- The output of a small joint motor: carries the arm and the magnet ring, in two bearings.
- Datum: output face and axis; depths run inward.
- Arm: M3 screws entering 3 to 4.5 mm, four on a 25 mm circle and four on a 19.5 mm circle, 45° apart.
- Steel ring: 49 mm outside, 46.6 mm bore, starts at depth 2.8.
- 28 magnets, 3.8 mm wide, on a 43.8 mm bore, start at depth 5.5 and need equal spacing.
- Bearing inner rings: 15 mm bore, shields from 17 mm diameter; depths 6.5 to 10.5 and 16 to 20. A loose spacer lies between.
- Behind them: 1 mm shim, then an M15 x 0.5 nut to depth 24.2, clamping with 1.2 kN.
- A 10.96 mm sensor plug enters the shaft's end by 3.2 mm.
- Fixed core from depth 5.25; coils from 4.2, 14.7 to 20.1 mm off axis.
- Loads: 200 N across the face, or inward at 12.5 mm off axis; 0.42 N m. Up to 80 °C. 3,000 a year.

Face and shaft are one piece of aluminium 6061-T6, so no joint lies between the arm and the bearings. Journals, collar, thread and spigot are turned in one chucking; the M3 holes are tapped and the magnet slots milled.

Both journals are 15.01 mm for a press fit. Between them the shaft drops to 14.9 mm, so the front ring passes freely. With a 13 mm bore the wall there is 0.95 mm. The clamp gives 1,200 N / 41.6 mm² = 29 MPa, and the off-axis push adds 18 MPa. The 16.4 mm collar bears on the inner ring and stays off the shield.

The hub is 3.6 mm thick for the M3 threads. Outside it the web thins to 1.8 mm, 2.4 mm clear of the coils.

The spigot is 46.56 mm, bonded in the ring. A press fit of more than about 0.02 mm could overstress the thin steel as the aluminium warms. Slots 3.9 mm wide in its end leave fingers that space the magnets. The tail bore is 11 mm for the sensor plug.

The part in CadQuery (millimetres):

```python
"""Rotor cap. Output face on z = 0, the hollow shaft below it."""

import cadquery as cq

OUTER_D = 49
LENGTH = 31
BARE_LENGTH = 26
EDGE = 0.1
LEAD_IN = 0.3
SLIP = 0.04  # comes off a pilot's diameter
DIAGONAL = 45
M3 = 3
BEARING_BORE = 15
BEARING_W = 4
BEARING_SPAN, BEARING_INSET = 9.5, 0.5  # from bearing to bearing, and from the fixed core's rear end to the rear bearing
JOURNAL_D = BEARING_BORE + 0.01  # m5: both inner rings are pressed on, with 130 N each
SHIM_T = 1
STATOR_D = 43
RING_BORE = 46.6
POLES = 28
MAGNET_L = 15
MAGNET_W = 3.8
AIR_GAP = 0.4
MAGNET_BORE = STATOR_D + 2 * AIR_GAP
CAP_RIM = 2.8
FACE_D, BEVEL_H = 45, 1.3
BORE_D, BORE_EDGE = 13, 0.2
OUTER_PCD, INNER_PCD = 25, 19.5
CAP_WEB, HUB_D, HUB_T = 1.8, 30, 3.6
SPIGOT_D = RING_BORE - SLIP  # bonded in the ring
FINGER_H, FINGER_GAP = 0.8, MAGNET_W + 0.1  # the fingers space the magnets
COLLAR_D = 16.4  # bears on the front inner ring
BORE_DEPTH, TAIL_BORE = 18, 11
SHANK_D, JOURNAL_LEAD = 14.9, 0.5  # the rings pass freely over the thread and between the journals
NUT_H = 3.2
BASE_Z = LENGTH - BARE_LENGTH
CORE_SEAT_H = 5.5
CORE_Z = BASE_Z + CORE_SEAT_H
BEARING_Z = (CORE_Z + BEARING_INSET, CORE_Z + BEARING_INSET + BEARING_SPAN)
SPACER_Z = BEARING_Z[0] + BEARING_W
SHIM_Z = BEARING_Z[0] - SHIM_T
NUT_Z = SHIM_Z - NUT_H
SHAFT_END = LENGTH - NUT_Z
COLLAR_END = LENGTH - BEARING_Z[1] - BEARING_W
WAIST_FROM, WAIST_TO = LENGTH - BEARING_Z[1], LENGTH - SPACER_Z
JOURNAL_END = LENGTH - BEARING_Z[0]
MAGNET_STOP = LENGTH - CORE_Z - MAGNET_L
SPIGOT_END = MAGNET_STOP + FINGER_H

# (diameter, z)
section = [
    (BORE_D, -BORE_EDGE), (BORE_D + 2 * BORE_EDGE, 0),
    (FACE_D, 0), (OUTER_D, -BEVEL_H),
    (OUTER_D, EDGE - CAP_RIM), (OUTER_D - 2 * EDGE, -CAP_RIM),
    (SPIGOT_D, -CAP_RIM),
    (SPIGOT_D, LEAD_IN - SPIGOT_END), (SPIGOT_D - 2 * LEAD_IN, -SPIGOT_END),
    (MAGNET_BORE, -SPIGOT_END), (MAGNET_BORE, -CAP_WEB),
    (HUB_D, -CAP_WEB), (HUB_D, -HUB_T),
    (COLLAR_D, -HUB_T), (COLLAR_D, -COLLAR_END),
    (JOURNAL_D, -COLLAR_END), (JOURNAL_D, -WAIST_FROM),
    (SHANK_D, -WAIST_FROM - JOURNAL_LEAD), (SHANK_D, JOURNAL_LEAD - WAIST_TO),
    (JOURNAL_D, -WAIST_TO), (JOURNAL_D, JOURNAL_LEAD - JOURNAL_END),
    (SHANK_D, -JOURNAL_END),
    (SHANK_D, LEAD_IN - SHAFT_END), (SHANK_D - 2 * LEAD_IN, -SHAFT_END),
    (TAIL_BORE + 2 * LEAD_IN, -SHAFT_END), (TAIL_BORE, LEAD_IN - SHAFT_END),
    (TAIL_BORE, -BORE_DEPTH), (BORE_D, -BORE_DEPTH),
]

magnet_slots = (
    cq.Workplane("XY", origin=(0, 0, -MAGNET_STOP))
    .polarArray(MAGNET_BORE / 2, 0, 360, POLES)
    .rect(OUTER_D - MAGNET_BORE, FINGER_GAP)
    .extrude(-FINGER_H)
)

cap = (
    cq.Workplane("XZ")
    .polyline([(d / 2, z) for d, z in section])
    .close()
    .revolve(360, (0, 0, 0), (0, 1, 0))
    .cut(magnet_slots)
    .copyWorkplane(cq.Workplane("XY"))
    .polarArray(OUTER_PCD / 2, 0, 360, 4)
    .cskHole(M3, M3 + 2 * EDGE, 90)
    .polarArray(INNER_PCD / 2, DIAGONAL, 360, 4)
    .cskHole(M3, M3 + 2 * EDGE, 90)
)

result = cap
```
